- Fascia of a robot cell's hood, one at the front and one at the rear: 120 a year.
- Datum: middle of the width, and the hood's lower edge.
- The hood's frame is 1,000 wide and 160 high. Side covers and roof, each 1.5 thick, lie on it, and their cut edges must not be seen from the front.
- Corner posts take M5 screws at x = ±480, at heights 20 and 140. A rail at height 20 takes M5 anywhere between them.
- The lower edge is 1,832 above the floor, at the height of the operator's head, and must not hang into the opening or rattle.

To hide its neighbours' edges, the fascia has to overlap them: 1,000 plus two side covers makes 1,003 wide, and 160 plus the roof makes 161.5 high. Its lower edge is level with the hood's, so the opening stays clear.

It is a flat blank of DC01, 1.5 thick, laser cut, deburred and powder coated. Deburring must round the edges by about 0.3, since a head can strike the lower one. With posts and a rail behind it, folds would add work and no use.

Six 6 mm holes take the M5 screws. Four are at the posts. Two more, at x = ±160 along the lower rail, divide the long edge into three equal spans of 320, so it can't buzz where people stand. The upper edge has screws only at its ends. Corners are rounded by 1.

The part in CadQuery (millimetres):

```python
"""Hood front. The origin is the middle of the blank's back, 80.75 above the hood's lower edge; y points up, and z outward."""

import cadquery as cq

CELL_W = 1000
PROFILE = 40
HALF = PROFILE / 2
FRAME_Z, FRAME_H = 105, 750  # cabinet frame: underside and height
FRAME_TOP = FRAME_Z + FRAME_H
TABLE_T = 12
TABLE_Z = FRAME_TOP + TABLE_T
POST_H = 1125
POST_X = CELL_W / 2 - HALF
HOOD_H = 160
HOOD_TOP = TABLE_Z + POST_H
HOOD_Z = HOOD_TOP - HOOD_H
HOOD_LOW, HOOD_HIGH = HOOD_Z + HALF, HOOD_TOP - HALF
HOOD_SCREW_X = 160
SHEET = 1.5
SHEET_HOLE = 6
HOOD_MID = HOOD_Z + (HOOD_H + SHEET) / 2
HOOD_FRONT_HOLES = [(x, z - HOOD_MID) for x in (-POST_X, POST_X) for z in (HOOD_LOW, HOOD_HIGH)] + [(x, HOOD_LOW - HOOD_MID) for x in (-HOOD_SCREW_X, HOOD_SCREW_X)]


def sheet_with_holes(width, height, holes, thickness=SHEET, d=SHEET_HOLE, radius=1):
    return (
        cq.Workplane("XY")
        .rect(width, height)
        .extrude(thickness)
        .edges("|Z")
        .fillet(radius)
        .cut(cq.Workplane("XY").pushPoints(holes).circle(d / 2).extrude(thickness))
    )


result = sheet_with_holes(CELL_W + 2 * SHEET, HOOD_H + SHEET, HOOD_FRONT_HOLES)
```
